Four pillars hold the lowest deck of a 1,500 mm tall restaurant robot above its floor plate, so 800 are needed a year. Each stands between the plate's top, 33 mm above the floor, and the deck's underside at 270, and is held at both ends on its axis by M8 threads that reach 15 to 16 mm in, through 9 mm holes. They stand 72 mm to each side and 112 ahead of the drive axle, and 110 to each side and 100 behind it; the nearest neighbour comes within 11 mm of a pillar's axis. With 10 kg on the trays, 354 mm ahead of the axle, the front pair gains 210 N of push and the rear pair 112 N of pull.

The forces are small, but any lean in this lowest storey is multiplied up to the head, so stiffness and square ends matter more than strength. Steel is three times as stiff as aluminium, and its weight does no harm so near the floor.

I saw 18 mm hexagon bar a little too long and face both ends in a lathe to 237 mm, because a saw alone leaves them neither square nor alike. The four of one robot must match within 0.1 mm: over the 212 mm between front and rear pairs, that already moves the top of the head by 0.6 mm. The flats take a spanner while the screws are tightened, and the corners reach 10.4 mm, inside the 11 mm allowed. Free-cutting steel taps cleanly, which counts with 1,600 threads a year.

Each end is tapped M8, 20 mm deep, more than the screws enter. The corners are chamfered to leave a flat seat 17 mm across.

CAD program (OpenSCAD, mm):

```openscad
// Lower pillar, drawn on its own axis; z = 0 is its foot, on top of the floor plate.

$fn = 96;
eps = 0.01;

PITCH = 1.25;  // M8
PLATE_Z = 28;
PLATE_T = 5;
FLOOR = PLATE_Z + PLATE_T;
PILLAR_FLATS = 18;
MID_Z = 270;

// Blind tapped hole, down from the origin; the drill goes three pitches deeper.
module tapped(d, depth) {
    core = (d - PITCH) / 2;
    drilled = depth + 3 * PITCH;
    rotate_extrude()
        polygon([
            [0, eps],
            [d / 2, eps],
            [d / 2, -depth],
            [core, -depth],
            [core, -drilled],
            [0, -drilled - 0.6 * core]
        ]);
}

PILLAR_TAP = [8, 20];  // diameter, depth
PILLAR_FACE = PILLAR_FLATS - 1;
CHAMFER = 3;
length = MID_Z - FLOOR;

// Round bar, chamfered at both ends
module bar() {
    hull() {
        cylinder(d = PILLAR_FACE, h = length);
        translate([0, 0, CHAMFER])
            cylinder(r = PILLAR_FACE / 2 + CHAMFER, h = length - 2 * CHAMFER);
    }
}

difference() {
    intersection() {
        bar();
        translate([0, 0, -eps])
            cylinder(r = PILLAR_FLATS / 2 / cos(30), h = length + 2 * eps, $fn = 6);
    }
    translate([0, 0, length])
        tapped(PILLAR_TAP[0], PILLAR_TAP[1]);
    rotate([180, 0, 0])
        tapped(PILLAR_TAP[0], PILLAR_TAP[1]);
}
```
